When a 22 kg robotic mower backs into a post at 0.8 m/s, a replaceable block at its right rear corner has to take the knock of about 7 J. The block sits on an upright plate about 4 mm thick, of glass-filled PP. The plate is about 66 mm wide and 52 mm high, so the block's rim stands out past it all round. It is held at its inner edge, about 30 mm from the middle of the two screws, where a web along its foot makes it 15 mm deep. Seen from behind, with x to the right and y up from the plate's reference point, the plate has 4.6 mm holes at (−4, −14) and (12, 12) for 4.2 × 16 mm thread-forming screws driven from its front. It may stand out no more than 35 mm behind the plate, lives outdoors at 0 to 55 °C, and 4,000 are made a year.

A part that is there to be hit should bend before it cracks, so I choose unfilled PP, an impact copolymer that stays tough at 0 °C, with carbon black against sunlight, and mould it as an open box with 3 mm walls. It measures about 87 × 71 mm and is 16 mm deep. Its back is faced with 19 mm of closed-cell PP foam, black too, moulded to shape and welded on, so the block stands out by just the 35 mm allowed. The lower outer corner is cut off at a slant.

Over the last 8 mm the sides lean in by about 5 mm, so the block meets a post with a sloped edge instead of a sharp one.

Two 9 mm bosses run from the rear wall to the plate, so what the foam passes on goes straight into the plate. Their pilots are blind, and the screws come from the plate's side with about 12 mm of thread in the boss. Nothing shows from behind. A damaged block comes off with two screws once its plate is off the mower, since the tyre stands close in front of them.

The foam is there because a bare box, even 27 mm deep, passes the knock on instead of taking it. Its two bosses have about 108 mm² between them and yield at about 3 kN, so 7 J shortens them by only 2 mm or so. At the plate's inner edge 3 kN × 30 mm on a section of about 210 mm³ makes over 400 MPa, and glass-filled PP breaks near 100 MPa, or at about 0.7 kN. The foam has to give 12 mm at about 0.6 kN on average, which takes 7.2 J. A post presses on only part of its 4,300 mm² or so: a round one 100 mm across, sunk in by 12 mm, bears on about 2,400 mm² on average. That makes 0.25 MPa, so I start with a grade of 40 to 50 g/l. Foam stiffens as it is crushed, so the force ends near 1 kN, and a post at the block's outer edge has an arm of about 60 mm. On the two screwed bosses alone the block would tip there: such a post stands about 19 mm off the line between them, and with a radius of 4.5 mm they could hold it only with over 4 kN, where they yield at about 3 kN. So four more bosses of the same size, without screws, prop the box near the plate's corners, and the outer two stand under that post. The plate as it is would break under that force, so I ask its designer to make it hollow, 16 mm deep with 4 mm walls all round, and with 9 mm holes in its front wall that let the screws and their 8 mm heads through. Its rear face stays where it is, and the block is drawn to suit. It still clears the tyre by about 9 mm, and on its section of about 2,000 mm³ 1 kN × 60 mm makes only 30 MPa. Swings against a post at 0.8 m/s, at the block's middle and at its outer edge, must then prove the foam's grade, the plate and what holds it. The model below has the box and its foam as one solid, as they are once welded: all that lies beyond 16 mm is foam.

The part in CadQuery (millimetres):

```python
"""Rear block right. Drawn lying on its rim: x to the mower's right, y up, z rearward."""

import math
import cadquery as cq

WALL = 3
BOSS = 9
PILOT = 3.3
BLOCK_DEPTH = 35  # with the foam
BOX_DEPTH = 16  # all beyond it is PP foam, welded on
BLOCK_OUTLINE = [(-44, -34), (-6, -36), (44, -3), (44, 24), (-38, 36)]
BLOCK_ROUNDING = 6
BLOCK_SCREWS = [(-4, -14), (12, 12)]
PROPS = [(-22, -16), (-22, 22), (32, 2), (32, 15)]  # bosses without screws, near the plate's corners


def lean(height, degrees=1):
    return abs(height) * math.tan(math.radians(degrees))


def outline(inset, z, least):
    """The block's rounded outline at height z, drawn in by inset."""
    spots = [cq.Vector(x, y, z) for x, y in BLOCK_OUTLINE]
    corners = []
    for k, spot in enumerate(spots):
        u = (spot - spots[k - 1]).normalized()
        v = (spots[(k + 1) % len(spots)] - spot).normalized()
        corners.append(spot + cq.Vector(0, 0, 1).cross(u + v) * (inset / (1 + u.dot(v))))
    wire = cq.Wire.makePolygon(corners, close=True)
    return wire.fillet2D(max(BLOCK_ROUNDING - inset, least), wire.Vertices())


def tiers(*rows, least=0.5):
    """The outline lofted through rows of (z, inset)."""
    return cq.Workplane(obj=cq.Solid.makeLoft([outline(inset, z, least) for z, inset in rows], True))


block = tiers((0, 0), (BOX_DEPTH, 0.4), (BLOCK_DEPTH - 8, 0.6), (BLOCK_DEPTH, 6), least=2)  # box and foam
cavity = tiers((-1, WALL), (BOX_DEPTH - WALL, WALL + 0.4), least=1)

bosses = (
    cq.Workplane("XY")
    .pushPoints(BLOCK_SCREWS + PROPS)
    .circle(BOSS / 2)
    .extrude(BOX_DEPTH - WALL, taper=-1)
)

# the props are cored too, to keep their walls even
core_depth = BOX_DEPTH - WALL + 1
cores = (
    cq.Workplane("XY", origin=(0, 0, -1))
    .pushPoints(BLOCK_SCREWS + PROPS)
    .circle((PILOT - 0.2) / 2 + lean(core_depth, 0.5))
    .extrude(core_depth, taper=0.5)
)

result = block.cut(cavity).union(bosses).cut(cores)
```
